One cross shaft drives a brush on each side of a gear head. Measured from the head's middle, the bearings (10 × 26 × 8) lie from 20 to 28 on both sides, with 10 mm lip seals just outside them. On one side a mitre gear with a 10 mm keyed bore fills 11.2 to 20 and pushes outward; its key is 3 mm wide and 8 long. The driving pinion's face stands 11.2 mm from the shaft's axis. Brush hubs start at 32 and bottom on the shaft's ends at 80. Each is turned by a loose 4 mm cross pin at 35 and kept on by an M5 screw that reaches 11 mm into the shaft. Torque is 1.9 N m, 3 at peak, at 400 rpm. Crews will set the robot down on one brush: 88 N at 120. Dusty outside, greased inside. 40 a year.

Torque hardly matters here: 3 N m gives 15 MPa in a plain 10 mm shaft. Setting the robot down on a brush does. At the pin hole the moment is 88 × 85 = 7,500 N mm, and a 4.1 mm hole leaves a section modulus of about 39 mm³ in its worst position. That makes 190 MPa before the notch at the hole's edge, which would take mild steel past its 235 MPa yield, so I use 42CrMo4.

The shaft is 160 mm long, turned from both ends and ground at the seats. A 13 mm collar from −19.8 to 11.2 locates everything. The gear sits between it and one bearing, and the other bearing has 0.2 mm of end play. At 6.5 mm radius the collar passes clear of the pinion.

The keyway is 1.8 mm deep. Both ends are tapped M5, 12.3 mm deep, which stops well short of the pin holes. The surface is blackened.

The part in CadQuery (millimetres):

```python
"""Brush shaft."""

from math import sqrt
import cadquery as cq

FLOAT = 0.2  # end play, on the side that takes no thrust
B6000 = (10, 26, 8)
MITRE_TEETH = 20
HEAD_HALF = 20
BRUSH_MODULE = 1.5
SHAFT_HALF, SHAFT_COLLAR, KEY, KEY_L, KEY_AT = 80, 13, 3, 8, 15  # DIN 6885 key
HUB_FROM = 32
HUB_TO = 120
HUB_PIN_AT = 3
HUB_SINK = 6
PITCH = 0.8
CORE = 4.2
LEAD_IN = 0.3
HUB_PIN_D = 4
HUB_SCREW_D, HUB_SCREW_L = 5, 45


def mitre_toe(module):
    """From the apex to the toe's face."""
    return round(0.7 * module * (MITRE_TEETH / 2 + 1.25 / sqrt(2)) - 0.2, 1)


SHAFT_R, COLLAR_R = B6000[0] / 2, SHAFT_COLLAR / 2
COLLAR_FROM, COLLAR_TO = FLOAT - HEAD_HALF, mitre_toe(BRUSH_MODULE)
KEY_FLOOR, KEYWAY = B6000[0] / 2 - 1.8, KEY - 0.02  # P9

shaft = (
    cq.Workplane("XZ")
    .polyline([
        (0, -SHAFT_HALF),
        (SHAFT_R - LEAD_IN, -SHAFT_HALF),
        (SHAFT_R, -SHAFT_HALF + LEAD_IN),
        (SHAFT_R, COLLAR_FROM),
        (COLLAR_R - LEAD_IN, COLLAR_FROM),
        (COLLAR_R, COLLAR_FROM + LEAD_IN),
        (COLLAR_R, COLLAR_TO - LEAD_IN),
        (COLLAR_R - LEAD_IN, COLLAR_TO),
        (SHAFT_R, COLLAR_TO),
        (SHAFT_R, SHAFT_HALF - LEAD_IN),
        (SHAFT_R - LEAD_IN, SHAFT_HALF),
        (0, SHAFT_HALF),
    ])
    .close()
    .revolve(360, (0, 0), (0, 1))
)

keyway = (
    cq.Workplane(cq.Plane(origin=(KEY_FLOOR, 0, KEY_AT), xDir=(0, 0, 1), normal=(1, 0, 0)))
    .slot2D(KEY_L, KEYWAY)
    .extrude(KEY)
)

pin_holes = (
    cq.Workplane("YZ")
    .pushPoints([(0, s * (HUB_FROM + HUB_PIN_AT)) for s in (-1, 1)])
    .circle((HUB_PIN_D + 0.1) / 2)
    .extrude(B6000[0], both=True)
)

# Tapped holes for the hub screws, one in each end
grip = HUB_TO - HUB_SINK - SHAFT_HALF
thread = round(HUB_SCREW_L - grip + 1.6 * PITCH, 1)
drilled = thread + 2 * PITCH  # depth of the drill's full diameter
tapped = (
    cq.Workplane("XZ")
    .polyline([
        (0, SHAFT_HALF),
        (HUB_SCREW_D / 2, SHAFT_HALF),
        (HUB_SCREW_D / 2, SHAFT_HALF - thread),
        (CORE / 2, SHAFT_HALF - thread),
        (CORE / 2, SHAFT_HALF - drilled),
        (0, SHAFT_HALF - drilled - 0.3 * CORE),
    ])
    .close()
    .revolve(360, (0, 0), (0, 1))
)

result = shaft.cut(keyway).cut(pin_holes).cut(tapped).cut(tapped.mirror("XY"))
```
